This bearing keeps a copper stem straight and stops it twisting a thin bellows; 20,000 a year.

The cap's outer face is z = 0, positive into the bottle. The stem is 19.9 mm across. Its two opposite keyways are 4 mm wide with floors 16 mm apart, full depth to z = 22. It moves 6 mm outward, may take 15 N·m and reaches 90 °C.

You pass through a 24.3 mm hole, its outer edge rounded 1.6 mm, into a 26 mm bellows bore, which must breathe. A dish on the stem, underside at z = 39.8, must be stopped after 6 mm. A wear groove, outer edge at z = −9.5, must vanish into you after 2 mm of inward travel.

Three M4 studs, 12 mm long with 5.5 × 1 mm base flanges, stand on a 38 mm circle from 0°. Their nuts press on washers 12 mm across and 1.6 mm thick. Six beads, 2.4 mm radius, 3 mm long, 1.6 mm deep, lie on a 45 mm circle from 30°, their edges rounded 1.6 mm too. The keyways, nominally at 0° and 180°, vary by half a degree.

The guide must fit keyways whose angle is known only after brazing. So its 6.5 mm stud holes and ribs with 0.2 mm side play let it turn about half a degree before it is clamped.

Glass-filled PBT slides dry on copper and stands 90 °C. It is moulded with draft; then the bore and keys are broached parallel, because draft would use up the play. The 20 mm bore is 41 mm long, so 0.1 mm of play allows 0.14° of tilt.

The keys are 3.93 mm wide, which limits free turning to 0.44° from flank to flank. At 22 mm long they see about 28 MPa under 15 N·m. Their tips stand 16.8 mm apart, and the 0.4 mm left over each keyway floor lets the bellows breathe.

The sleeve ends at z = 33.8 to stop the dish, and the nose at z = −7.5 to cover the groove. A 51 mm flange, 2.5 mm thick, takes the nuts.

A sharp corner at the sleeve's root on the flange can start a crack in glass-filled PBT under the keys' torque, so the root is rounded 0.6 mm at z = 0, like the nose's root on the other side. The rounded edge of the cap's hole leaves room for it.

The model, in CadQuery:

```python
"""Guide. The flange lies on the cap's outer face at z = 0, its ribs in the beads. Two keys keep the stem from twisting, and the sleeve's end
stops its stroke. Bore and keys are moulded with stock and draft, and broached parallel."""

import math

import cadquery as cq

CAP_T = 0.8  # thickness of the cap
CUP_H = 5.5
BEADS, BEAD_CIRCLE, BEAD_L, BEAD_R, BEAD_DEPTH = 6, 45, 3, 2.4, 1.6  # stops for the guide's ribs
GUIDE_BORE = 20
FLATS = 16
KEYWAY_W = 4
GAP_MAX = 6
BELLOWS_L = 42
NECK_H = 2
HOOD_T = 0.5
HOOD_SINK = NECK_H + 2 * HOOD_T
FLANGE_D, FLANGE_T = 51, 2.5
SLEEVE_D, NOSE_L, GUIDE_R, GUIDE_LEAD, DRAFT = 24, 5, 0.6, 0.6, 0.5
KEY_L, KEY_LEAD, KEY_PLAY = 22, 1.5, 0.07  # free when warm, and close enough to guard the bellows from twist
RIB_PLAY = 0.2  # a side, so that the guide takes its angle from the keyways as they were brazed
VENT = 0.4  # the air in the bellows passes over and beyond the keys
KEY_W, KEY_GAP = KEYWAY_W - KEY_PLAY, FLATS + 2 * VENT
STUDS, STUD_CIRCLE, STUD_HOLE = 3, 38, 6.5  # they clamp the guide at that angle
ENVELOPE_Z = 32
CUP_Z = ENVELOPE_Z - CUP_H
BELLOWS_Z = CUP_Z + CAP_T
HOOD_Z = BELLOWS_Z + BELLOWS_L
SLEEVE_L = HOOD_Z - HOOD_SINK - GAP_MAX - CUP_Z

nose = -FLANGE_T - NOSE_L
slope = math.tan(math.radians(DRAFT))
flange_slope = math.tan(math.radians(2 * DRAFT))

# flange, sleeve and nose, with the bore; its lead guides the stem in, and clears the braze at its head
guide = (
    cq.Workplane("XZ")
    .polyline(
        [
            (GUIDE_BORE / 2, nose),
            (SLEEVE_D / 2 + nose * slope, nose),
            (SLEEVE_D / 2 - FLANGE_T * slope, -FLANGE_T),
            (FLANGE_D / 2 - FLANGE_T * flange_slope, -FLANGE_T),
            (FLANGE_D / 2, 0),
            (SLEEVE_D / 2, 0),
            (SLEEVE_D / 2 - SLEEVE_L * slope, SLEEVE_L),
            (GUIDE_BORE / 2 + GUIDE_LEAD, SLEEVE_L),
            (GUIDE_BORE / 2, SLEEVE_L - GUIDE_LEAD),
        ]
    )
    .close()
    .revolve(360, (0, 0, 0), (0, 1, 0))
)

# the roots of sleeve and nose on the flange; a sharp corner there could crack under the keys' torque
root = SLEEVE_D / 2 + 1
guide = guide.edges(
    cq.selectors.BoxSelector((-root, -root, -FLANGE_T - 1), (root, root, 1), boundingbox=True)
).fillet(GUIDE_R)

# ribs, between the studs
rib_r = BEAD_R - RIB_PLAY
rib_w = math.sqrt(rib_r**2 - (BEAD_R - BEAD_DEPTH) ** 2)
rib = (
    cq.Workplane("YZ", origin=((BEAD_CIRCLE - BEAD_L) / 2, 0, 0))
    .moveTo(-rib_w, 0)
    .threePointArc((0, BEAD_DEPTH - RIB_PLAY), (rib_w, 0))
    .close()
    .extrude(BEAD_L)
)
for i in range(BEADS):
    guide = guide.union(rib.rotate((0, 0, 0), (0, 0, 1), (i + 0.5) * 360 / BEADS))

# vents
vent_x, vent_y = GUIDE_BORE + VENT, KEYWAY_W + VENT
guide = guide.cut(
    cq.Workplane("XY", origin=(0, 0, nose + KEY_L))
    .rect(vent_x, vent_y)
    .workplane(offset=SLEEVE_L)
    .rect(vent_x + 2 * SLEEVE_L * slope, vent_y + 2 * SLEEVE_L * slope)
    .loft(ruled=True)
)

# keys, lead-in
key_span = (GUIDE_BORE + SLEEVE_D) / 2
key_x = (key_span + KEY_GAP) / 4
for z, length, taper in ((nose, KEY_L, 0), (nose + KEY_L, KEY_LEAD, 20)):
    guide = guide.union(
        cq.Workplane("XY", origin=(0, 0, z))
        .pushPoints([(-key_x, 0), (key_x, 0)])
        .rect((key_span - KEY_GAP) / 2, KEY_W)
        .extrude(length, taper=taper)
    )

# stud holes
guide = guide.cut(
    cq.Workplane("XY", origin=(0, 0, -FLANGE_T - 1))
    .polarArray(STUD_CIRCLE / 2, 0, 360, STUDS)
    .circle(STUD_HOLE / 2)
    .extrude(FLANGE_T + 2)
)

result = guide
```
